- Carries a servo on a gearbox's input block, in line with the input shaft.
- Datum: the block's top face.
- Block: nose 49.96 mm, 17 high; four M4 threads on a 60 circle, starting at 32° from the side. The four M5 screws that hold it down stand at its corners on a 70 circle, heads 22.4 below the datum; their key needs room above.
- Input shaft: its end is at 36.5, and its socket's floor at 7.
- Clamp collar: sweeps about 35 mm, from 24.5 to 36.5, and is already on the shaft. Its screw lies 12.5 off the axis at 30.5.
- Servo: 60 mm square, 50 mm pilot up to 4 high, four M5 on a 70 circle, 14 mm shaft 30 long.
- A hirer's fitter must reach the clamp screw from the -x side; swarf must stay out.
- Room: a 75 mm wide cut-out, and the motor face no higher than 56.
- Torque 6 N m at peak. 400 a year.

A rigid clamp needs the motor true to the shaft, so the adapter locates on pilots at both ends: a 50 bore over the nose, and a 50 pilot for the servo. It is 6061, turned from bar, milled 60 square, drilled and anodised black.

At 42 high, the servo's pilot clears the collar by 1.5 mm, and its shaft ends 5 mm above the socket's floor. The recess for the pilot is 4.5 mm deep: in one of only 4 mm, a 4 mm pilot can bottom before the servo's flange seats. Inside, a web with a 38 bore passes over the collar, which then turns in a 47 mm room.

The M4 screws sit in deep counterbores, placed at 32° to miss the motor's M5 threads on the diagonals. The price is a wall of only 0.56 mm to the outside. The lower corners are cut back to a 69 mm waist.

An 8 mm hole through the -x wall lines up with the clamp screw. It has a seat for a push-in plug, and a notch for prying the plug out.

The model, in build123d:

```python
"""Motor adapter."""

from math import cos, radians, sin
from build123d import *

BREAK = 0.3  # broken edge
LEAD = 0.5  # lead-in chamfer
PITCH = {2.5: 0.45, 3: 0.5, 4: 0.7, 5: 0.8}  # ISO metric coarse
CLEAR = {2.5: 2.9, 3: 3.4, 4: 4.5, 5: 5.5}  # ISO 273 medium
TOWER, CORNER_D = 60, 79  # side of the adapter; circle that its corners are turned to
FLANGE_T = 14
BOSS_H = 10
HOUSING_H = BOSS_H + FLANGE_T
TABLE_PROUD = 15
BLOCK_H = 34
WAIST_D, SCOOP_R, SCOOP_AT = 69, 5, 20  # lower corners relieved for the block's own screws
NOSE_D = 50
NOSE_H = 17
ADAPTER_H, WAIST_H, CONE_H = 42, 12.5, 5.5
MOTOR_PILOT_D = 50
MOTOR_PILOT_H = 4
MOTOR_PILOT_ROOM_H = MOTOR_PILOT_H + 0.5  # the servo's flange seats before its pilot bottoms
MOTOR_PCD = 70
MOTOR_SCREW = 5
MOTOR_TAP = 12
COLLAR_ROOM_D = 47
NOSE_ROOM_H, WEB_BORE, COLLAR_ROOM_FLOOR = NOSE_H + 0.5, 38, 20  # the web passes over the collar
ADAPTER_ANGLE, ADAPTER_CBORE_D = 32, 8
ADAPTER_PCD = 60
ADAPTER_SCREW = 4
ADAPTER_SEAT = 18
ACCESS_D = 8
PLUG_SEAT_D = 10.5
PLUG_HEAD_T = 1
PRY_W, PRY_REACH, PRY_DEPTH = 4, 10, 2.5  # lets a screwdriver under the plug's head
COLLAR_W = 12
COLLAR_SUNK = 5.5
CLAMP_X = 12.5
Z_MOUNT = TABLE_PROUD + HOUSING_H
Z_ADAPTER = Z_MOUNT + BLOCK_H
Z_MOTOR = Z_ADAPTER + ADAPTER_H
Z_COLLAR = Z_MOTOR - COLLAR_SUNK - COLLAR_W
ACCESS_Z = Z_COLLAR + COLLAR_W / 2 - Z_ADAPTER
ON_FLOOR = (Align.CENTER, Align.CENTER, Align.MIN)
HANGING = (Align.CENTER, Align.CENTER, Align.MAX)


def polar(radius, angle):
    return radius * cos(radians(angle)), radius * sin(radians(angle))


def circle_of(pcd, count, start=0):
    return [polar(pcd / 2, start + 360 * k / count) for k in range(count)]


def chamfered(corners):
    """(diameter, z) points of a half section; a third number breaks that corner."""
    points = []
    for k, (d, z, *size) in enumerate(corners):
        here = Vector(d / 2, z)
        ends = [Vector(c[0] / 2, c[1]) for c in (corners[k - 1], corners[(k + 1) % len(corners)])]
        points += [here + (end - here).normalized() * size[0] for end in ends] if size else [here]
    return [(2 * p.X, p.Y) for p in points]


def half_section(*corners):
    with BuildSketch(Plane.XZ) as section:
        with BuildLine():
            Polyline([(d / 2, z) for d, z in chamfered(corners)], close=True)
        make_face()
    return section.sketch


def tap_drill_depth(size, depth):
    return depth + 3 * PITCH[size]


def tapped_hole(size, depth, drilled=None):
    """A blind thread with its tap drill and a chamfered mouth, entering at z = 0."""
    with BuildPart() as hole:
        Cylinder(size / 2, depth, align=HANGING)
        Cylinder((size - PITCH[size]) / 2, drilled or tap_drill_depth(size, depth), align=HANGING)
        Cone(size / 2, size / 2 + BREAK, BREAK, align=HANGING)
    return hole.part


def corner_scoops():
    """The four lower corners that are milled away for the key to the block's own screws."""
    with BuildSketch() as scoops:
        with PolarLocations(0, 4):
            with Locations((SCOOP_AT + TOWER / 4, SCOOP_AT + TOWER / 4)):
                RectangleRounded(TOWER / 2, TOWER / 2, SCOOP_R)
    return scoops.sketch


ADAPTER_HOLES = circle_of(ADAPTER_PCD, 4, ADAPTER_ANGLE)
MOTOR_HOLES = circle_of(MOTOR_PCD, 4, 45)

pilot_floor = ADAPTER_H - MOTOR_PILOT_ROOM_H
with BuildPart() as adapter:
    revolve(half_section(
        (NOSE_D, 0, LEAD), (WAIST_D, 0), (WAIST_D, WAIST_H), (CORNER_D, WAIST_H + CONE_H), (CORNER_D, ADAPTER_H),
        (MOTOR_PILOT_D, ADAPTER_H, BREAK), (MOTOR_PILOT_D, pilot_floor), (COLLAR_ROOM_D, pilot_floor, BREAK),
        (COLLAR_ROOM_D, COLLAR_ROOM_FLOOR), (WEB_BORE, COLLAR_ROOM_FLOOR), (WEB_BORE, NOSE_ROOM_H), (NOSE_D, NOSE_ROOM_H)), Axis.Z)
    Box(TOWER, TOWER, ADAPTER_H, align=ON_FLOOR, mode=Mode.INTERSECT)
    extrude(corner_scoops(), WAIST_H, mode=Mode.SUBTRACT)
    chamfer(adapter.faces().sort_by(Axis.Z)[-1].outer_wire().edges(), BREAK)
    with Locations(Plane.XY.offset(ADAPTER_H)):
        with Locations(*MOTOR_HOLES):
            add(tapped_hole(MOTOR_SCREW, MOTOR_TAP), mode=Mode.SUBTRACT)
        with Locations(*ADAPTER_HOLES):
            CounterBoreHole(CLEAR[ADAPTER_SCREW] / 2, ADAPTER_CBORE_D / 2, ADAPTER_H - ADAPTER_SEAT, ADAPTER_H)
    # Way for the key to the clamp screw
    side = Plane((-TOWER / 2, CLAMP_X, ACCESS_Z), x_dir=(0, -1, 0), z_dir=(-1, 0, 0))
    with Locations(side):
        CounterBoreHole(ACCESS_D / 2, PLUG_SEAT_D / 2, PLUG_HEAD_T, TOWER / 2)
    with BuildSketch(side):
        with Locations((PRY_REACH / 2, 0)):
            SlotOverall(PRY_REACH, PRY_W)
    extrude(amount=-PRY_DEPTH, mode=Mode.SUBTRACT)

result = adapter.part
```
